A tool cabinet of thin sheet steel needs a roof that ties its walls together and carries part of its lock. Inside the walls it is 657.6 mm wide, and the back wall's inner face lies 418.8 mm behind the front; the front corner posts fill the first 30 mm. The roof's top is 258.2 mm above the cabinet's underside. The walls have weld holes 9.2 mm below that level. A lock rail's flange runs back to 45 mm from the front, just under the roof. The lock guide's 4 mm rivets come through the back wall 9.1 mm below the roof's top, 43 mm either side of the middle, and pull forward with about 165 N together. A rod bracket hangs from two 4 mm rivets 379 mm behind the front, 14 mm either side of the middle. 1,000 a year, for damp garages.

The joints to the walls lie just below the roof's edge, so it is a pan turned upside down: 1.2 mm DC01, laser cut, with three flanges folded 15 mm down. They give the plug welds in the walls something flat behind them, and the back flange doubles the wall where the lock guide pulls.

The front has no flange. It ends 30.4 mm behind the cabinet's front, just clear of the posts, and laps the lock rail's flange by 14.6 mm for spot welds. The flanges stop short of each other at the rear corners, so the bends don't collide.

Holes in the back flange are 5.3 mm against 4.3 mm for the bracket's rivets, because the guide's rivets also pass the wall, and the two sheets are welded before riveting. The pan is powder coated with the whole cabinet.

The model, in OpenSCAD:

```openscad
// Cabinet roof: x from the cabinet's front, y from its middle, z from the roof's top.
// RAIL_Z and ROOF_Z are heights above the cabinet's underside.

$fn = 96;

LIGHT = 1.2;
LAP = 15;
GAP = 0.2;
RIVET_HOLE = 4.3;
CAB_W = 660;
CAB_D = 420;
STILE = 30;
RAIL_Z = 257;
ROOF_Z = RAIL_Z + LIGHT;
// insides of the sides and the back
WALL_Y = CAB_W / 2 - LIGHT;
WALL_X = -CAB_D + LIGHT;
BRACKET_X = -387;
BRACKET_FOOT = 16;
BRACKET_RIVETS = [-14, 14];
GUIDE_RIVETS = [86, 240];

eps = 0.01;

// a pan that ends behind the stiles, with a flange to each wall
back = WALL_X + 2 * LIGHT;
front = -STILE - 2 * GAP;
bend_y = WALL_Y - 2 * LIGHT;

// section of the sheet from start to a flange down the wall
module fold(start, wall) {
    bend = wall - 2 * LIGHT;
    step = 360 / $fn;
    polygon(concat(
        [[start, 0]],
        [for (a = [90 : -step : 0])
            [bend + 2 * LIGHT * cos(a), -2 * LIGHT + 2 * LIGHT * sin(a)]],
        [[wall, -LAP], [wall - LIGHT, -LAP]],
        [for (a = [0 : step : 90])
            [bend + LIGHT * cos(a), -2 * LIGHT + LIGHT * sin(a)]],
        [[start, -LIGHT]]
    ));
}

module back_fold() {
    rotate([90, 0, 0])
        linear_extrude(height = 2 * bend_y, center = true)
            mirror([1, 0])
                fold(-front, -WALL_X);
}

module side_folds() {
    translate([back, 0, 0])
        rotate([90, 0, 90])
            linear_extrude(height = front - back)
                for (side = [0, 1])
                    mirror([side, 0])
                        fold(-bend_y, WALL_Y);
}

module guide_holes() {
    for (side = [-1, 1])
        translate([WALL_X - eps, side * GUIDE_RIVETS[0] / 2, (GUIDE_RIVETS[1] - ROOF_Z) / 2])
            rotate([0, 90, 0])
                cylinder(h = LAP, r = RIVET_HOLE / 2 + 0.5);
}

module bracket_holes() {
    for (y = BRACKET_RIVETS)
        translate([BRACKET_X + BRACKET_FOOT / 2, y, -LAP])
            cylinder(h = LAP + eps, r = RIVET_HOLE / 2);
}

module roof() {
    difference() {
        union() {
            back_fold();
            side_folds();
        }
        guide_holes();
        bracket_holes();
    }
}

roof();
```
